Subject: hard back of a prosthetic hand's little fingertip. 1,500 a year.

It is bonded onto a steel stem and carries a silicone pad on its palm side, moulded on afterwards. Datum is the fingertip's hinge axis, z toward the tip, y toward the back, in mm. The stem's axis lies at y = -1.4; it tapers from Ø4.4 at z = 5 to Ø3.4 at z = 16. The steel shoulder under the part follows z = 5.5 - 0.62y, but never goes under z = 4.

With its pad the fingertip should look like a natural one and stay within 36 in length and 17 in width. 50 N press on the pad at z = 26, toward the back. A small return spring has to lift the fingertip, so keep it light. It shows, and gets knocked on tables.

Light, stiff and visible points to a moulded plastic. I take PA6 with 30 % glass and paint it.

The part is a shell for the back with a plug that wraps the stem. The stem's socket is 0.1 mm wider than the stem, for adhesive. The load turns the part on the stem with 50 × 19.6 = 980 N mm. Over the 10 mm of stem that is a couple of about 150 N, or some 8 MPa on average on the plastic, which glass-filled nylon carries.

Past the stem's end a trough, 2.4 mm wide and 8 mm long, is cored from the palm side to y = 2.3. It saves material where the part is thickest, and the silicone fills it as a key.

Outside, the fingertip narrows from 13.2 mm at the root to under 10 at the domed end, 32 mm from the hinge. A ridge along the back opens into a flat nail. The underside follows the steel shoulder, so part of the load goes there directly.

The part in build123d (millimetres):

```python
"""Little fingertip."""

import math
from bisect import bisect
from functools import cache
from itertools import accumulate
from build123d import *

PLAY = 0.1  # what the socket is wider than the stem, in diameter
FINGERS = {  # knuckle, splay, first segment, fingertip, flexion as posed
    "index": ((29, 4, 117), 3, 35, 48, 6),
    "middle": ((9, 7, 119), 0.5, 40, 48, 5),
    "ring": ((-12, 6, 116), -3, 35, 48, 10),
    "little": ((-31, 2, 112), -6.5, 31, 32, 6),
}
ROOT_Z, ROOT_SLOPE, ROOT_FLAT, ROOT_R, COLLAR_Z = 5.5, 0.62, 4, 2, 6.4  # the fingertip's slanted root
STEM_Y, STEM_Z, STEM_D = -1.4, (5, 16), (4.4, 3.4)
TIP_ROWS = {  # z, half width, palm side, back, widest line
    48: [(3, 6.6, -7.6, 4, -1.6), (12, 6.3, -7.1, 4.6, -1.3), (21, 6, -5.4, 5.6, 0), (28, 6, -4.6, 6, 0.7), (36, 5.7, -4.9, 4.6, 0.2), (48, 5.2, -5.4, 3.3, -0.4)],
    32: [(3, 6.6, -7.6, 4, -1.6), (11, 6.3, -7.1, 4.5, -1.4), (18, 5.7, -5.8, 5, -0.6), (22, 5.3, -5.3, 4.4, -0.5), (32, 4.8, -5.2, 3.3, -0.7)],
}
TIP_RIDGE = {48: (2.3, 2.1, 1.7, 1.7, 2.7, 2.5), 32: (2.3, 2, 1.8, 2.4, 2.5)}  # fullness of the back at each row: a ridge that opens into a flat nail
PLUG_ROWS = [(2, -5, 5, -6, 2.8, 2.3, -1.6), (12, -4.6, 4.6, -5.3, 3, 2.3, -1.3), (24, -3.8, 3.8, -4.4, 3.2, 2.3, 0)]
UPRIGHT = Plane((0, 0, 0), x_dir=(0, 0, 1), z_dir=(0, 1, 0))  # rows run up z, across x, and from palm to back


def outline_at(x, y0, y1, z0, z1, n, mid, slope, side):
    """The outline across X at x: y0 to y1 wide at height mid, z0 to z1 high. n: 2 an ellipse, 3 full, 6 nearly square; (above, below) if they differ. Both halves lean in from mid by slope, the draft."""
    y, half, edges = (y0 + y1) / 2, (y1 - y0) / 2, []
    for high, power in zip((z1 - mid, z0 - mid), n if isinstance(n, tuple) else (n, n)):
        if abs(high) < 1e-6:
            edges.append(Edge.make_line((x, y1, mid), (x, y0, mid)))
            continue
        lean = min(slope * abs(high), 0.6 * half)
        turns = [k * math.pi / 400 for k in range(401)]
        rise = [abs(math.sin(t)) ** (2 / power) if 0 < k < 400 else 0 for k, t in enumerate(turns)]
        fine = [Vector(x, y + (half - lean * r) * math.copysign(abs(math.cos(t)) ** (2 / power), math.cos(t)), mid + high * r) for t, r in zip(turns, rise)]
        run = [0, *accumulate((b - a).length for a, b in zip(fine, fine[1:]))]
        spots = [(bisect(run, s := run[-1] * k / 12) - 1, s) for k in range(1, 12)]
        points = [fine[0], *(fine[i] + (fine[i + 1] - fine[i]) * ((s - run[i]) / (run[i + 1] - run[i])) for i, s in spots), fine[-1]]
        ways = [Vector(0, -lean, way * high).normalized() * (run[-1] / 12) for way in (1, -1)]
        edges.append(Edge.make_spline(points, ways, parameters=list(range(13)), scale=False))
    return Wire([edges[side < 0], Edge.make_line((x, y0, mid), (x, y1, mid))] if side else edges)


def rounded(s, depth, how):
    """Rows that close the end s over depth: a "dome", a barrel about "y" or "z" (which narrows at its tip, for draft), or "flat" with an edge of that radius."""
    x, y0, y1, z0, z1, n, mid = s
    y, out = (y0 + y1) / 2, []
    for f in (0.12, 0.2, 0.3, 0.4, 0.5, 0.6, 0.7, 0.8, 0.87, 0.93, 0.97, 0.99, 1):
        fy, fz = {"dome": (f, f), "y": (1, f), "z": (f, 1 - (1 - f) ** 4 * 1.3), "flat": (1, 1)}[how]
        edge = abs(depth) * (1 - f) * (how == "flat")
        out.append((x + depth * (1 - math.sqrt(1 - f * f)), y + (y0 - y) * fy + edge, y + (y1 - y) * fy - edge, mid + (z0 - mid) * fz + edge, mid + (z1 - mid) * fz - edge, n, mid))
    return out


def even(rows):
    """Rows at even steps, on curves that pass through the given ones and never overshoot them: a loft through uneven sections bulges."""
    flat = [(*r[:5], *(r[5] if isinstance(r[5], tuple) else (r[5], r[5])), r[6]) for r in rows]
    steps = [math.hypot(b[0] - a[0], max(abs(v - u) for u, v in zip(a[1:5], b[1:5]))) for a, b in zip(flat, flat[1:])]
    rates = [[(v - u) / h for u, v in zip(a, b)] for a, b, h in zip(flat, flat[1:], steps)]
    slopes = [rates[0], *([2 * p * q / (p + q) if p * q > 0 else 0 for p, q in zip(a, b)] for a, b in zip(rates, rates[1:])), rates[-1]]
    out, count = [], min(max(round(sum(steps) / 15), 20), 40)
    for i in range(count):
        s, k = i * sum(steps) / (count - 1), 0
        while k < len(steps) - 1 and s > steps[k]:
            s, k = s - steps[k], k + 1
        t, h = s / steps[k], steps[k]
        r = [(1 + 2 * t) * (1 - t) ** 2 * a + t * (1 - t) ** 2 * h * p + t * t * (3 - 2 * t) * b + t * t * (t - 1) * h * q for a, b, p, q in zip(flat[k], flat[k + 1], slopes[k], slopes[k + 1])]
        out.append((*r[:5], (r[5], r[6]), r[7]))
    return out


def laid(rows, wall, start, end, past):
    rows = [(*r[:5], r[5] if len(r) > 5 else 2.5, r[6] if len(r) > 6 else (r[3] + r[4]) / 2) for r in rows]
    if wall:
        slope = lambda k, i: (rows[min(k + 1, len(rows) - 1)][i] - rows[max(k - 1, 0)][i]) / (rows[min(k + 1, len(rows) - 1)][0] - rows[max(k - 1, 0)][0])
        rows = [(r[0], *(r[i] + wall * math.hypot(1, slope(k, i)) * (1 if i % 2 else -1) for i in range(1, 5)), *r[5:]) for k, r in enumerate(rows)]
    for way, how in ((1, start), (-1, end)):
        first, rest = (rows[0], rows[1:]) if way > 0 else (rows[-1], rows[-2::-1])
        first = (first[0] + way * (wall if how else -past * bool(wall)), *first[1:])
        rows = ((rounded(first, way * max(how[0] - wall, 1), how[1]) if how else [first]) + rest)[::way]
    return even(rows)


def body(rows, wall=0.0, start=None, end=None, side=0, past=1.0, draft=1.5, at=UPRIGHT):
    """A smooth solid along X through rows (x, y0, y1, z0, z1, n, mid); n and mid may be left off; mid = z0 (a flat bottom) is for solid bodies with square or dome ends only.
    start, end: (depth, "dome", "y", "z" or "flat") closes that end inside the first or last x, round or with an edge radius, and the next row lies further in than depth; None cuts it square and leaves it open.
    With wall: the room inside, which runs past an open end. side: 1 or -1 gives only what lies above or below mid; a room then reaches 1 past it, so that a half shell is the one less the other. at: where X, Y and Z lie."""
    rows = [(*r[:6], r[6] - side * bool(wall)) for r in laid(rows, wall, start, end, past)]
    near = [(rows[max(k - 1, 0)], rows[min(k + 1, len(rows) - 1)]) for k in range(len(rows))]
    steep = [min(math.hypot(1, max(abs(b[1] - a[1]), abs(b[2] - a[2])) / (b[0] - a[0])), 4) for a, b in near]
    return Solid.make_loft([at * outline_at(*r, math.tan(math.radians(draft)) * s, side) for r, s in zip(rows, steep)])


CUT, KEEP = Mode.SUBTRACT, Mode.INTERSECT
X = Vector(1, 0, 0)
Z = Vector(0, 0, 1)


def belt(*spots):
    """The face inside a belt laid anticlockwise round circles (u, v, radius); no radius is a corner, a negative one a hollow."""
    spots = [(Vector(s[0], s[1]), s[2] if len(s) > 2 else 0) for s in spots]
    runs = []
    for (a, ra), (b, rb) in zip(spots, spots[1:] + spots[:1]):
        turn = math.atan2((b - a).Y, (b - a).X) + math.asin((ra - rb) / (b - a).length)
        right = Vector(math.sin(turn), -math.cos(turn))
        runs.append((a + right * ra, b + right * rb))
    edges = []
    for (p, q), (r, _) in zip(runs, runs[1:] + runs[:1]):
        edges.append(Edge.make_line(p, q))
        if (r - q).length > 1e-6:
            edges.append(Edge.make_tangent_arc(q, q - p, r))
    return Face(Wire(edges))


def closed(curve, *corners):
    """The face between a smooth curve through points and straight lines back to its start."""
    line = [Vector(*p) for p in (curve[-1], *corners, curve[0])]
    return Face(Wire([Edge.make_spline([Vector(*p) for p in curve]), *(Edge.make_line(a, b) for a, b in zip(line, line[1:]))]))


def oblong(u0, u1, v0, v1, r=0):
    return belt((u0 + r, v0 + r, r), (u1 - r, v0 + r, r), (u1 - r, v1 - r, r), (u0 + r, v1 - r, r))


def along_x(face, x0, x1):
    """A side profile (y, z), extruded."""
    return Solid.extrude(Plane.YZ.offset(x0) * face, X * (x1 - x0))


def drafted_y(*steps):
    """A straight loft through front profiles (face, y)."""
    return Solid.make_loft([(Plane.XZ.offset(-y) * face).outer_wire() for face, y in steps], ruled=True)


def cone(at, way, d0, d1, length):
    return Solid.make_cone(d0 / 2, d1 / 2, length, Plane(at, z_dir=way))


def root_z(y):
    return max(ROOT_Z - ROOT_SLOPE * y, ROOT_FLAT)


ROOT_KNEE = ((ROOT_Z - ROOT_FLAT) / ROOT_SLOPE + ROOT_R * math.tan(math.atan(ROOT_SLOPE) / 2), ROOT_FLAT + ROOT_R, -ROOT_R)


def under_root():
    return along_x(belt((-12, -3), (12, -3), (12, ROOT_FLAT), ROOT_KNEE, (-12, root_z(-12))), -12, 12)


@cache
def fingertip(length):
    return body([(z, -w, w, palm, back, (n, 2.3), mid) for (z, w, palm, back, mid), n in zip(TIP_ROWS[length], TIP_RIDGE[length])], end=(6.5, "dome"), draft=2.5)


def tip_seam(length):
    """Where the pad meets the silver back, seen from the side."""
    rows = TIP_ROWS[length]
    return [(rows[0][4] + 0.35, COLLAR_Z), *((mid + 0.3, z) for z, *_, mid in rows[1:-1]), (rows[-1][4] + 0.35, length - 5), (rows[-1][4] + 0.2, length + 2)]


def tip_back(length):
    return along_x(closed(tip_seam(length), (12, length + 2), (12, COLLAR_Z + 0.6)), -12, 12)


def tip_trough(length):
    """It cores the fingertip out, and the pad keys into it."""
    z0, z1 = STEM_Z[1] + 1.6, length - 6.5
    return drafted_y((oblong(-1.2, 1.2, z0, z1, 1), 2.3), (oblong(-1.35, 1.35, z0 - 0.15, z1 + 0.15, 1), -8))


def stem(play=0):
    """The tapered steel stem; with play, its socket."""
    (z0, z1), (d0, d1) = STEM_Z, STEM_D
    return cone((0, STEM_Y, z0 - 1), Z, d0 + play + (d0 - d1) / (z1 - z0), d1 + play, z1 - z0 + 1 + 2 * play)


length = FINGERS["little"][3]

with BuildPart() as tip:
    add(fingertip(length))
    add(tip_back(length), mode=KEEP)
    add(body(PLUG_ROWS, end=(6, "dome"), draft=2.5))
    add(under_root(), mode=CUT)
    add([stem(PLAY), tip_trough(length)], mode=CUT)

result = tip.part
```
